A small driven wheel steers a garden robot from the rear. Its rim joins a rubber tyre to a hub drive that sits mostly inside the tyre. 50,000 a year.

Measured inboard from the hub's outer face:
- Hub: a spigot 23.8 mm across and 2.3 mm high on that face, with four M4 threads on a 32 mm circle. Its body is 87 mm across from 7 to 28 mm, and slimmer farther in.
- Tyre: moulded on to the rim from 22 to 72 mm, 120 mm outside. Its rubber starts at 104 mm diameter.
- A fork leg stands 5.5 mm outboard of the hub's face.
- Load: 60 N at the middle of the tyre, 47 mm inboard, and several times that in bumps. Torque: 2.5 N·m peak.
- Wet grass, mud and stones.

The tyre's middle is 47 mm away from the only face the rim can be screwed to. Glass-filled PA6 is stiff enough for that reach, and takes the heat of having the tyre moulded over it.

The rim is a deep cup. A 3 mm web lies on the hub's face, centred by a 24 mm bore and held by four M4 screws; at 2.5 N·m each carries 2.5 / (4 × 0.016) = 39 N. From the web a cone widens to a cylinder with a wall of 2.5 mm under the tyre. The cylinder grows from 104 to 105 mm toward its open end, which is its draft.

Alone, the web would have to resist 60 × 0.047 = 2.8 N·m in bending. So six ribs inside the cone reach in to the hub's 87 mm body, with 0.15 to 0.4 mm play. They run to 26 mm inboard and stop the cup there once it has tilted by that play.

Web and screw heads take 5.2 mm of the space before the fork leg.

The part in FreeCAD (millimetres):

```python
"""Tail rim. z runs outboard along the hub, whose outer face is at z = 82."""

import math

import FreeCAD as App
import Part
from FreeCAD import Vector

WALL, THICK = 2.5, 3  # the rim's wall; its web
FINE_DRAFT = 0.6
SMALL, MEDIUM, LARGE = 2.9, 3.5, 4.2  # thread-forming screws
CLEAR = {SMALL: 3.3, MEDIUM: 4, LARGE: 4.7, 3: 3.4, 4: 4.5, 5: 5.5}
TREAD_T = 3.5
HUB_LONG = 82
HUB_R = 43.5
HUB_BOLTS = 6
WHEEL_BOLT_R = 16
WHEEL_BOLTS = 4
RING_Z = 60
WHEEL_PILOT_R = 12
TAIL_ROOT_R = 55.5
TAIL_W = 50
TAIL_MID = 35  # the tail wheel's middle, along its hub

AXIS = Vector(0, 0, 1)


def outline(points):
    """A flat face in the XZ plane through (r, z) or (r, z, corner radius)."""
    spots = [Vector(p[0], 0, p[1]) for p in points]
    corners = []
    for i, p in enumerate(points):
        at = spots[i]
        if len(p) > 2:
            radius = p[2]
            back = (spots[i - 1] - at).normalize()
            ahead = (spots[(i + 1) % len(spots)] - at).normalize()
            half = back.getAngle(ahead) / 2
            reach = radius / math.tan(half)
            middle = at + (back + ahead).normalize() * (radius / math.sin(half) - radius)
            corners.append((at + back * reach, middle, at + ahead * reach))
        else:
            corners.append((at, None, at))
    edges = []
    for i, (start, middle, end) in enumerate(corners):
        edges.append(Part.LineSegment(corners[i - 1][2], start).toShape())
        if middle is not None:
            edges.append(Part.Arc(start, middle, end).toShape())
    return Part.Face(Part.Wire(edges))


def turned(points):
    """A solid of revolution about z through (r, z)."""
    solid = outline(points).revolve(Vector(0, 0, 0), AXIS, 360)
    if solid.Volume < 0:
        solid.reverse()
    return solid


def rib(a, b, z0, z1, root=2):
    """A rib along x from a to b that stands on z0, narrowing to z1."""
    sections = []
    for z in (z0, z1):
        inset = abs(z - z0) * math.tan(math.radians(FINE_DRAFT))
        x0, x1, y = a + inset, b - inset, root / 2 - inset
        sections.append(Part.makePolygon([Vector(x0, -y, z), Vector(x1, -y, z), Vector(x1, y, z), Vector(x0, y, z), Vector(x0, -y, z)]))
    return Part.makeLoft(sections, True, True)


TAIL_RIM_R = TAIL_ROOT_R - TREAD_T

outer, inner, web = TAIL_MID + TAIL_W / 2, TAIL_MID - TAIL_W / 2, HUB_LONG + THICK
rim = turned([
    (WHEEL_PILOT_R, web),
    (HUB_R + 1.5, web, 4),
    (TAIL_RIM_R, outer + 1),
    (TAIL_RIM_R, outer),
    (TAIL_RIM_R + 0.5, inner),
    (TAIL_RIM_R - 2, inner),
    (TAIL_RIM_R - WALL, outer + 0.4),
    (HUB_R - 0.3, HUB_LONG, 1),
    (WHEEL_PILOT_R, HUB_LONG),
])

# ribs that limit its tilt on the hub
tilt_rib = rib(HUB_R, TAIL_RIM_R - 1, HUB_LONG + 1, RING_Z - 4).common(turned([
    (0, HUB_LONG + 1),
    (HUB_R + 0.5, HUB_LONG + 1),
    (TAIL_RIM_R - 1, outer),
    (TAIL_RIM_R - 0.5, inner),
    (0, inner),
]))
ribs = [tilt_rib.rotated(Vector(0, 0, 0), AXIS, 30 + i * 360 / HUB_BOLTS) for i in range(HUB_BOLTS)]
rim = rim.multiFuse(ribs).removeSplitter()

hole = Part.makeCylinder(CLEAR[4] / 2, THICK, Vector(WHEEL_BOLT_R, 0, HUB_LONG))
rim = rim.cut([hole.rotated(Vector(0, 0, 0), AXIS, i * 360 / WHEEL_BOLTS) for i in range(WHEEL_BOLTS)])

result = rim
Part.show(result)
```
